A 4 kg wire feeder rides behind the elbow of a welding robot and needs a support that reaches back from a flat pad of 76 × 66 mm on the elbow housing, where four M8 threads lie 24 mm before and behind the pad's centre and 20 mm to each side. From that centre, with x forward and y left, the feeder's insulated foot covers x = -178 to -48 and y = -45 to 50 and takes M6 screws from below at x = -142 and -62, y = -36 and 40; its mass centre lies at x = -100, about 115 mm above the pad. A 160 g gas valve hangs underneath on two M4 screws at x = -165, y = -32 and 36, the arm's motion adds up to about 3 g in all, and 4,000 are needed a year.

Pad and feeder foot are both flat and parallel, so one flat plate joins them, with no bend or weld. It is 218 mm long and 98 mm wide, and narrows toward the pad.

The plate is a cantilever from the pad's rear edge, 62 mm ahead of the load and 115 mm below it. At 3 g, 4.2 kg pulls with about 124 N, downward or fore and aft as the elbow pitches and the arm stops. In the worst direction the lever is √(62² + 115²) = 131 mm, which gives 16.2 N m. On a section 93 mm wide and 5 mm thick that is 6 × 16,200 / (93 × 25) = 42 MPa, well under the 235 MPa at which S235 yields. Pulled straight down, the plate sinks only about 0.05 mm at the feeder's centre. Pulled fore and aft, it bends by about 0.25°, so the feeder's centre nods by about 0.5 mm as the arm stops, which its flexible cables take up.

The 5 mm also give the valve's M4 threads seven pitches, so the valve needs no nuts. The feeder's screws pass through 6.6 mm holes, the M8 through 9 mm.

S235 is laser cut, tapped, tumbled and zinc plated.

The model, in CadQuery:

```python
"""Feeder bracket. x points forward, y left and z up; the pad's centre lies at x = 2, y = 6, and the underside, which rests on the pad, at z = 0."""

import math
import cadquery as cq

CLEARANCE = {3: 3.4, 4: 4.5, 5: 5.5, 6: 6.6, 8: 9, 10: 11, 12: 13.5, 16: 18}


def polar(radius, angle, at=(0, 0)):
    return (at[0] + radius * math.cos(math.radians(angle)), at[1] + radius * math.sin(math.radians(angle)))


def ring(circle, count, start=0, at=(0, 0)):
    """Places evenly spaced on a circle of that diameter."""
    return [polar(circle / 2, start + k * 360 / count, at) for k in range(count)]


def grid(us, vs):
    return [(u, v) for u in us for v in vs]


FEEDER_PAD_SCREWS = grid((-22, 26), (-14, 26))
FEEDER_SCREWS = grid((-140, -60), (-30, 46))

FEEDER_PLATE = 5
VALVE_AT = (-163, 8)
VALVE_SCREWS = ring(68, 2, 90, VALVE_AT)

result = (
    cq.Workplane("XY")
    .polyline([(-178, -40), (-50, -40), (40, -28), (40, 40), (-50, 58), (-178, 58)])
    .close()
    .extrude(FEEDER_PLATE)
    .edges("|Z and (not <X) and (not >X)").fillet(20)
    .edges("|Z and <X").fillet(8)
    .edges("|Z and >X").fillet(10)
    .faces(">Z").workplane(origin=(0, 0, 0))
    .pushPoints(FEEDER_PAD_SCREWS).hole(CLEARANCE[8])
    .pushPoints(FEEDER_SCREWS).hole(CLEARANCE[6])
    .pushPoints(VALVE_SCREWS).hole(4)
)
```
